A steering angle encoder hangs in a 30 mm thick turntable and must come out downward, with the gear on its shaft, for service under the vehicle. This part joins the two; the yearly need is 200. The turntable has a 64 mm bore and, in its underside, three M4 threads on a 74 mm circle. The encoder is 58 mm across, with a 36 mm pilot and three M4 threads on 48 mm in its upper face, which must lie 22 mm above the turntable's underside. Its gear is 42.5 mm across, and the gear's hub turns 3 mm above the turntable's top. The load is only the weight of about 0.3 kg and light tooth forces, but the gear must run true.

The gear passes a 64 mm bore easily, so I fill the bore with a cup that carries the encoder and leaves with it. It is turned from 6061: pilot and bore come from one part on the lathe, which keeps the gear true to the turntable. Anodising protects it.

Outside, the cup is 63.95 mm, a close slide in the bore. Inside it is 59, for the 58 mm encoder, so the wall is about 2.5; that is enough for this load. A brim 84 across and 5 thick lies against the underside and takes three M4 screws from below.

The encoder's face meets a web 7.5 thick with the 36 mm pilot bore. The web ends 0.5 below the turntable's top. Its three screws are sunk 4.5, so their heads end below its upper face.

CAD program (FreeCAD, mm):

```python
"""Encoder flange, the way up it is fitted: z = 0 is the floor under the vehicle, and the turntable's underside lies at z = 315."""

import math

import FreeCAD as App
import Part
from FreeCAD import Vector

TABLE_Z = 315
TABLE_T = 30
TABLE_TOP = TABLE_Z + TABLE_T
SENSE_D = 58
SENSE_PILOT = 36
SENSE_PCD = 48
SENSE_Z = 337
CUP_D = 64
CUP_BRIM = 84
CUP_BRIM_T = 5
CUP_PCD = 74
CUP_TOP = TABLE_TOP - 0.5
FIT = 0.05
CLEAR = {3: 3.4, 4: 4.5, 5: 5.5, 6: 6.6, 8: 9, 10: 11, 12: 13.5}
COUNTERBORE = {4: (8, 4.5), 5: (9.5, 5.5), 8: (14, 9), 10: (18, 11), 12: (20, 13)}  # diameter, depth
LEAD = 0.5  # lead-in chamfer


def polar(r, angle):
    return (r * math.cos(math.radians(angle)), r * math.sin(math.radians(angle)))


def circle_of(pcd, count, start=0):
    return [polar(pcd / 2, start + 360 * i / count) for i in range(count)]


SENSE_BOLTS = circle_of(SENSE_PCD, 3)
CUP_HOLES = circle_of(CUP_PCD, 3, 60)
ENCODER_FLANGE = [(SENSE_D + 1, TABLE_Z - CUP_BRIM_T, LEAD), (CUP_BRIM, TABLE_Z - CUP_BRIM_T, LEAD), (CUP_BRIM, TABLE_Z, LEAD), (CUP_D - FIT, TABLE_Z), (CUP_D - FIT, CUP_TOP, 1),
                  (SENSE_PILOT, CUP_TOP, 0.3), (SENSE_PILOT, SENSE_Z, LEAD), (SENSE_D + 1, SENSE_Z)]


def chamfered(section):
    """The corners of a half section as (radius, z), with their chamfers cut."""
    corners, out = [(p[0] / 2, p[1]) for p in section], []
    for i, (here, given) in enumerate(zip(corners, section)):
        for other in (corners[i - 1], corners[(i + 1) % len(corners)]) if len(given) > 2 else (None,):
            out.append(tuple(a + (b - a) * given[2] / math.dist(here, other) for a, b in zip(here, other)) if other else here)
    return out


def half_section(section):
    points = [Vector(r, 0, z) for r, z in chamfered(section)]
    return Part.Face(Part.makePolygon(points + points[:1]))


def turn(section):
    return half_section(section).revolve(Vector(0, 0, 0), Vector(0, 0, 1), 360)


def rounds(spots, d, z0, z1):
    return [Part.makeCylinder(d / 2, abs(z1 - z0), Vector(x, y, min(z0, z1))) for x, y in spots]


def holes(body, spots, d, z0, z1):
    return body.cut(rounds(spots, d, z0, z1))


def counterbored(body, spots, size, mouth, far):
    d, depth = COUNTERBORE[size]
    body = holes(body, spots, CLEAR[size], mouth, far)
    floor = mouth + depth * (1 if far > mouth else -1)
    return holes(body, spots, d, mouth, floor)


part = turn(ENCODER_FLANGE)
part = counterbored(part, SENSE_BOLTS, 4, CUP_TOP, SENSE_Z)
part = holes(part, CUP_HOLES, CLEAR[4], TABLE_Z - CUP_BRIM_T, TABLE_Z)

result = part
Part.show(result)
```
